Four drive screws in a prosthetic hand need their finger ends held, and the finger cords must pass between them. Datum: screws' line x = 0, hand's middle y = 0, x toward the palm.

- Screw bushes, 3.5 mm outside, at y = ±6.5 and ±19.5.
- Six guide rods at x = 0, y = ±1.9, ±13, ±24.1, with 1.5 mm spigots 1.5 mm long. Springs round them push the plate off with up to 49 N a rod.
- Ceramic eyelets, shank 1.8 x 1.5 mm, at (1.7, -22.44), (-1.7, -16.56), (1.7, -9.44), (-1.7, -3.56) and (-1.7, 22.44).
- One ceramic guide, shank 3 x 1.5 mm, at (3.2, 13.3).
- The palm's seat, open at the back: 52.4 mm wide, front wall at x = 5.5.

Motor leads pass behind x = -8. Cords run over the outer face as the plate slides in, so no fastenings may stand up there. 150 a year.

The ceramics' shanks are 1.5 mm long, so the plate is 1.5 mm thick and they end flush below. It is aluminium 6061-T6, with the outline cut by laser. The holes are drilled and the bush seats reamed in a jig, since bushes and rods must line up with those at the other end.

The outline is a plain strip, 11 x 52.2 mm, with 2 mm corners. Its length leaves 0.1 mm a side in the palm's seat. Its front edge meets the seat's wall and still leaves 0.8 mm of metal outside the ceramic guide's hole. The back edge, at x = -5.5, is well clear of the motor leads.

The rods hold the plate against the springs. Their 1.5 mm holes open to 2 mm at the outer face, where the spigots are riveted flush, so a cord drawn across meets no heads.

The part in build123d (millimetres):

```python
"""Top plate. The screws' line lies at x = 2.25 here, so every x is 2.25 more than in the brief. The inner face is at z = 0, the outer face at z = 1.5."""

import math
from build123d import *

LONG, SHORT = 41, 34
FINGERS = {  # knuckle, fan, lean, length of the inner segment, drive
    "index": ((-1, -25.4, 170), 3, 6, LONG, 0),
    "middle": ((-3.8, -9.1, 171.5), 0, 10, LONG, 1),
    "ring": ((-3.5, 7.2, 170.5), -3, 14, LONG, 3),
    "little": ((-2, 23.5, 168.5), -6, 5, SHORT, 3),
}
MOUTHS = {  # each run of cord by its finger and side; the figures shape its way beyond this plate and are not used here
    ("index", -1): (0.5, -9, 6), ("index", 1): (3, -8.8, 4), ("middle", -1): (-1, -10.8, 6), ("middle", 1): (3, -9, 6), ("ring", -1): (3.5, -10.3, 5), ("little", 1): (-0.5, -8.5, 4)}
DRIVE_PITCH = 13
DRIVES_Y = [DRIVE_PITCH * (k - 1.5) for k in range(4)]  # index, middle, thumb, ring and little
MODULE = 0.3
PINION_TEETH = 14
WHEEL_TEETH = 41
MOTOR_X = -6
SCREW_X = MOTOR_X + MODULE * (PINION_TEETH + WHEEL_TEETH) / 2
TOP_Z = (153, 154.5)
TOP_W = 11
ROD_NEAR = 4.6
ROD_SPIGOT = 1.5
RIVET_D = 2
RODS_Y = sorted(s * (DRIVE_PITCH + k * (DRIVE_PITCH / 2 + ROD_NEAR)) for s in (-1, 1) for k in (-1, 0, 1))
CORD_R = 3.4
CORD_TURN = 60
EYELET_SEAT = 1.8
RING_GUIDE = (SCREW_X + 3.2, DRIVE_PITCH + 0.3)  # the ring finger's cord passes the top plate here, nearly in line from its nut to its knuckle
GUIDE_SEAT = 3
BUSH_D = 3.5
CUT = Mode.SUBTRACT


def polar(r, angle, about=(0, 0)):
    return about[0] + r * math.cos(math.radians(angle)), about[1] + r * math.sin(math.radians(angle))


def outline(points, plane=Plane.XY):
    """A closed sketch through corners (u, v), or (u, v, radius) where one is rounded."""
    face = Face(Wire.make_polygon([p[:2] for p in points]))
    for u, v, r in (p for p in points if len(p) == 3):
        face = face.fillet_2d(r, [face.vertices().sort_by_distance((u, v, 0))[0]])
    return plane * face


def turned(points):
    """A half section in radius and z."""
    return outline(points, Plane.XZ)


def lathed(points, angle=360):
    return Solid.revolve(turned(points), angle, Axis.Z)


def cord_hole(name, side):
    """Where a finger's cord leaves the top plate."""
    return Vector(*(RING_GUIDE if name == "ring" else polar(-side * CORD_R, -CORD_TURN, (SCREW_X, DRIVES_Y[FINGERS[name][4]]))), TOP_Z[1])


CORD_RUNS = list(MOUTHS)
EYELET_RUNS = [run for run in CORD_RUNS if run[0] != "ring"]


def rivet_hole():
    return lathed([(0, 0), (RIVET_D / 2, 0), (ROD_SPIGOT / 2, -RIVET_H), (ROD_SPIGOT / 2, -3), (0, -3)])


LEAD_SCREWS, RODS = ([(SCREW_X, y) for y in row] for row in (DRIVES_Y, RODS_Y))
RIVET_H = (RIVET_D - ROD_SPIGOT) / 2
PLATE_HALF = RODS_Y[-1] + 2
PLATE_CORD_HOLES = [(cord_hole(*run).X, cord_hole(*run).Y) for run in EYELET_RUNS]

with BuildPart() as plate:
    with BuildSketch():
        with Locations((SCREW_X, 0)):
            RectangleRounded(TOP_W, 2 * PLATE_HALF, 2)
        for places, d in ((LEAD_SCREWS, BUSH_D), ([RING_GUIDE], GUIDE_SEAT), (PLATE_CORD_HOLES, EYELET_SEAT)):
            with Locations(*places):
                Circle(d / 2, mode=CUT)
    extrude(amount=TOP_Z[1] - TOP_Z[0])
    add([Pos(*at, TOP_Z[1] - TOP_Z[0]) * rivet_hole() for at in RODS], mode=CUT)

result = plate.part
```
